The electronics of a digging robot sit in a printed housing of three stacked pieces: base, ring and lid. Each of the two joints needs a seal against very fine dust, and the housing is opened often.

- Outline of the joint: 256 x 174 mm with corners of 10 mm radius. The walls are 2.5 mm thick.
- Four screw posts, 11 mm across, stand at ±62 mm along and ±80 mm across from the centre. They meet post on post when the screws are tight, and the walls are then 1.0 mm apart.
- Rubber cable grommets, level with the rim, interrupt the wall in places; the seal must hold them down.
- Printed faces are slightly uneven.

Two a year, with spares easily made.

The posts take the screws' force, so the seal only has to fill a 1.0 mm gap between uneven faces. Soft foam, 1.5 mm thick, is squeezed by a third there. That evens out the print without bowing the thin walls, and it recovers when the lid comes off.

The frame follows the housing's outline and is 3.5 mm wide: the 2.5 mm wall and 1 mm more inside, so that a slightly shifted gasket still covers the rim. It runs unbroken over the grommets and presses on their flat tops.

The posts must touch each other, so the foam is cut away round them with 11 mm circles. Outside each post only 1.5 mm of foam remains, the place to watch when fitting it.

It is cut on the laser from sheet, so a spare takes minutes.

The part in build123d (millimetres):

```python
"""Housing gasket."""

from build123d import *

SIDES = (-1, 1)
Z = Vector(0, 0, 1)
CUT = Mode.SUBTRACT
PRINT_WALL = 2.5
HOUSING = (256, 174)
LID_SCREWS = (124, 160)
GASKET_T = 1.5


def up(height):
    return Pos(0, 0, height)


def corners(width, height, centre=(0, 0)):
    return [(centre[0] + a * width / 2, centre[1] + b * height / 2) for b in SIDES for a in SIDES]


def outline(points, radius=0):
    with BuildSketch(mode=Mode.PRIVATE) as sketch:
        with BuildLine():
            Polyline(*points, close=True)
        make_face()
        if radius:
            fillet(sketch.vertices(), radius)
    return sketch.sketch


def slab(sketch, z0, z1, mode=Mode.ADD):
    extrude(up(z0) * sketch, z1 - z0, dir=Z, mode=mode)


def block(width, height, z0, z1, centre=(0, 0), radius=0, mode=Mode.ADD):
    a, b, c, d = corners(width, height, centre)
    slab(outline([a, b, d, c], radius), z0, z1, mode)


def bosses(places, d, z0, z1, mode=Mode.ADD):
    with Locations(*places), Locations(up((z0 + z1) / 2)):
        Cylinder(d / 2, z1 - z0, mode=mode)


def holes(places, d, z0=-20, z1=20):
    bosses(places, d, z0, z1, CUT)


LID_POSTS = corners(*LID_SCREWS)
HOUSING_ROOM = [size - 2 * PRINT_WALL for size in HOUSING]

with BuildPart() as part:
    block(*HOUSING, 0, GASKET_T, radius=10)
    block(*[size - 2 for size in HOUSING_ROOM], 0, GASKET_T, radius=6.5, mode=CUT)
    holes(LID_POSTS, 11)

result = part.part
```
